Needed: a support for the front outer lug of a steering servo on a model car, one off. Datum is the lug's screw hole, on the lug's underside.

An M3 screw comes down through the lug into a nut under your piece. The servo's case hangs below the lug: its front face is 3.85 mm behind the hole, and its side is 5 mm outboard.

The support stands on the upper edge of the car's tub, 1.5 mm stainless sheet that slopes outward at 51°. The edge runs lengthwise, 18 mm outboard and 19.6 mm down. A drive shaft comes through a 14 mm hole in that slope, centred 3 mm ahead of the screw and 8.7 mm down the slope from the edge, so only 1.7 mm of metal is left above the hole.

The servo's rear is bolted elsewhere. Steering pushes the lug sideways with up to 95 N. Wet and grit are to be expected.

The strip above the shaft's hole is too thin to weld to, so the bracket stands on two legs, one each side of it. They are 5 mm wide with 17 mm between them at the foot.

I cut it by laser from 1.9 mm stainless 304 and fold it once, by 55°. The tab under the lug is 8 mm wide and ends 0.35 mm short of the servo's case. The fold's corner lies 5.2 mm outboard of the screw, just past the case, and from there the legs run down to the tub's edge.

With the tab clamped flat under the lug, the bracket bends in an S, and 95 N over 18.5 mm of height gives 95 x 18.5 / 2 / 4.8 = 183 MPa at the fold. That is below 304's yield of about 205, without much to spare. The 3.4 mm hole is drilled before the nut is welded under it.

The model, in CadQuery:

```python
"""Servo bracket, drawn upside down: the origin is the screw's hole at the lug's underside, x points outboard, y forward and z down."""

from math import radians, tan
import cadquery as cq

THICK = 1.9
BEND_K = 0.38  # every fold has an inside radius of one thickness
M3_HOLE = 3.4
SERVO_MIDDLE, SERVO_HOLES = 10, (48, 10)
STEER_SERVO = (28, 17, 115)
BRACKET_ANGLE, BRACKET_CORNER_X, BRACKET_TAB, BRACKET_Y, BRACKET_SPREAD, BRACKET_LEG = 55, 38.2, 10, (-1.5, 6.5), 11, 5
BRACKET_REACH = 22.6  # from its fold to the tub
SERVO_SCREWS = [(SERVO_MIDDLE + i * SERVO_HOLES[0] / 2, j * SERVO_HOLES[1] / 2) for i in (1, -1) for j in (1, -1)]
STEER_SCREWS = [(STEER_SERVO[0] - j, STEER_SERVO[1] + i) for i, j in SERVO_SCREWS]


def setback(angle, t):
    return 2 * t * tan(radians(angle) / 2)


def allowance(angle, t):
    return radians(angle) * t * (1 + BEND_K)


def on_flat(corner, s, angle, t):
    """Where a point s along the outside of a flange lies in the flat; corner is the fold's outer corner."""
    return corner + s - 2 * setback(angle, t) + allowance(angle, t)


BRACKET_AT = STEER_SCREWS[3]

corner = BRACKET_CORNER_X - BRACKET_AT[0]
neck, crotch, foot = (on_flat(corner, s, BRACKET_ANGLE, THICK) for s in (6, 11, BRACKET_REACH))
y0, y1 = (BRACKET_AT[1] - y for y in BRACKET_Y[::-1])
middle, outer, inner = (y0 + y1) / 2, BRACKET_SPREAD + BRACKET_LEG / 2, BRACKET_SPREAD - BRACKET_LEG / 2

flat = (
    cq.Workplane("XY")
    .polyline([(corner - BRACKET_TAB, y0), (neck, y0), (foot, middle - outer), (foot, middle - inner), (crotch, middle), (foot, middle + inner), (foot, middle + outer),
               (neck, y1), (corner - BRACKET_TAB, y1)])
    .close()
    .extrude(THICK)
    .edges("|Z")
    .fillet(0.6)
    .cut(cq.Workplane("XY").circle(M3_HOLE / 2).extrude(THICK))
)


def strip(x0, x1):
    """The part of the flat sheet between x0 and x1."""
    return flat.intersect(cq.Workplane("XY").box(x1 - x0, 200, 4 * THICK).translate(((x0 + x1) / 2, 0, 0)))


start = corner - setback(BRACKET_ANGLE, THICK)
end = start + allowance(BRACKET_ANGLE, THICK)

tab = strip(-100, start)
bend = (
    cq.Workplane("YZ", origin=(start, 0, 0))
    .moveTo(middle, THICK / 2)
    .rect(y1 - y0, THICK)
    .revolve(BRACKET_ANGLE, (0, 2 * THICK, 0), (-1, 2 * THICK, 0))
)
flange = (
    strip(end, 100)
    .translate((start - end, 0, 0))
    .rotate((start, 0, 2 * THICK), (start, -1, 2 * THICK), BRACKET_ANGLE)
)

result = tab.union(bend).union(flange)
```
